- Balances one end of a 10,000 rpm shaft that drives an eccentric: about 45 g mm is needed, on the key's side.
- It also spaces the rear bearing from the rotor and carries a sensor magnet.
- Datum: the bearing's inner face, Z 0, toward the rotor, whose end stands at Z 11 mm.
- Bearing inner ring: 13.8 mm outside; the outer ring stands still. An end screw clamps the whole row.
- Shaft: 11.5 mm, with a key 3 mm wide standing up to radius 6.95 mm from Z 4.5 on.
- Magnet: ring 25 x 17 x 3 mm, at Z 1.5 to 4.5. A flat in its bore, 7.5 mm from the axis and opposite the key, fixes its angle. Its field must stay undisturbed.
- Shaft and weight are drawn out together through a 26 mm bore.
- 200 a year.

Only 6.5 mm of length is left beyond the magnet, and the radius must stay under 13 mm, so the material has to be dense. Steel would draw the magnet's field; brass C360 is heavier, non-magnetic and cuts easily.

The lobe has a radius of 12.5 mm over 105 degrees. Its sector gives 2/3 x (12.5³ - 8.5³) x sin 52.5° x 6.5 x 0.0085 = 39 g mm, and the tangent flanks and the flat bring this to about 45. It passes the 26 mm bore with 0.5 mm all round.

A 13.6 mm nose, 1.5 mm long, touches the bearing's inner ring only. Next comes the magnet's seat, just under 17 mm, with the matching flat, so the magnet fits at one angle only. The keyway is broached right through and ties balance, magnet and shaft to one angle. I mill nose, seat, lobe and bore from flat bar in one set-up, then face off the grip.

The model, in build123d:

```python
"""Trim weight. On the eccentric's side, between the rear bearing and the rotor: it cancels the couple of pad and main weight, and carries the sensor magnet."""

import math
from build123d import *

EDGE = 0.3
SLIP_PLAY = 0.02
MILLED_PLAY = 0.06
REAR_BEARING = (10, 22, 6, 13.8)  # 6900-2RS; it passes through the stator with the rotor
Z_REAR_BEARING = 17
Z_STACK = 34
ROTOR_BORE = 11.5
MAGNET_BORE = 17
MAGNET_FLAT = 7.5
MAGNET_T = 3
Z_MAGNET = 24.5
HEAD_D = 36
KEY = 3
KEYWAY_TO = 7.2
TRIM_R, TRIM_ARC, TRIM_FILLET = 12.5, 105, 2.5  # no larger than the rotor, so that it passes through the stator
TRIM_NOSE_D = 13.6  # bears on the rear bearing's inner ring
Z_TRIM = Z_REAR_BEARING + REAR_BEARING[2]
TRIM_NOSE_H, TRIM_LOBE_FROM, TRIM_H = Z_MAGNET - Z_TRIM, Z_MAGNET + MAGNET_T - Z_TRIM, Z_STACK - Z_TRIM


def polar(radius, angle):
    return radius * math.cos(math.radians(angle)), radius * math.sin(math.radians(angle))


def lobed(hub_d, radius, arc, blend):
    """A round hub with a lobe toward +X, whose flanks run tangent to the hub."""
    tip = polar(radius, arc / 2)
    foot = polar(hub_d / 2, arc / 2 + math.degrees(math.acos(hub_d / 2 / radius)))
    with BuildSketch() as sketch:
        with BuildLine():
            ThreePointArc((tip[0], -tip[1]), (radius, 0), tip)
            Line(tip, foot)
            ThreePointArc(foot, (-hub_d / 2, 0), (foot[0], -foot[1]))
            Line((foot[0], -foot[1]), (tip[0], -tip[1]))
        make_face()
        fillet(sketch.vertices().group_by(Axis.X)[-1], blend)
    return sketch.sketch


UP = (Align.CENTER, Align.CENTER, Align.MIN)
DOWN = (Align.CENTER, Align.CENTER, Align.MAX)


def keyed_bore():
    with BuildSketch() as sketch:
        Circle(ROTOR_BORE / 2)
        Rectangle(KEYWAY_TO, KEY + SLIP_PLAY, align=(Align.MIN, Align.CENTER))
    return sketch.sketch


def flatted(outline, flat):
    """The outline with a flat toward -X."""
    with BuildSketch() as sketch:
        add(outline)
        with Locations((-flat, 0)):
            Rectangle(HEAD_D, HEAD_D, align=(Align.MAX, Align.CENTER), mode=Mode.SUBTRACT)
    return sketch.sketch


def magnet_seat(play=0.0):
    with BuildSketch() as sketch:
        Circle((MAGNET_BORE - play) / 2)
    return flatted(sketch.sketch, MAGNET_FLAT - play / 2)


def trim_outline():
    return flatted(lobed(MAGNET_BORE - MILLED_PLAY, TRIM_R, TRIM_ARC, TRIM_FILLET), MAGNET_FLAT - MILLED_PLAY / 2)


with BuildPart() as part:
    extrude(trim_outline().moved(Pos(0, 0, TRIM_LOBE_FROM)), TRIM_H - TRIM_LOBE_FROM, dir=(0, 0, 1))
    extrude(magnet_seat(MILLED_PLAY).moved(Pos(0, 0, TRIM_NOSE_H)), MAGNET_T, dir=(0, 0, 1))
    Cylinder(TRIM_NOSE_D / 2, TRIM_NOSE_H, align=UP)
    extrude(keyed_bore(), TRIM_H, mode=Mode.SUBTRACT)
    with Locations((0, 0, TRIM_H)):
        Cone(ROTOR_BORE / 2, ROTOR_BORE / 2 + EDGE, EDGE, align=DOWN, mode=Mode.SUBTRACT)

result = part.part
```
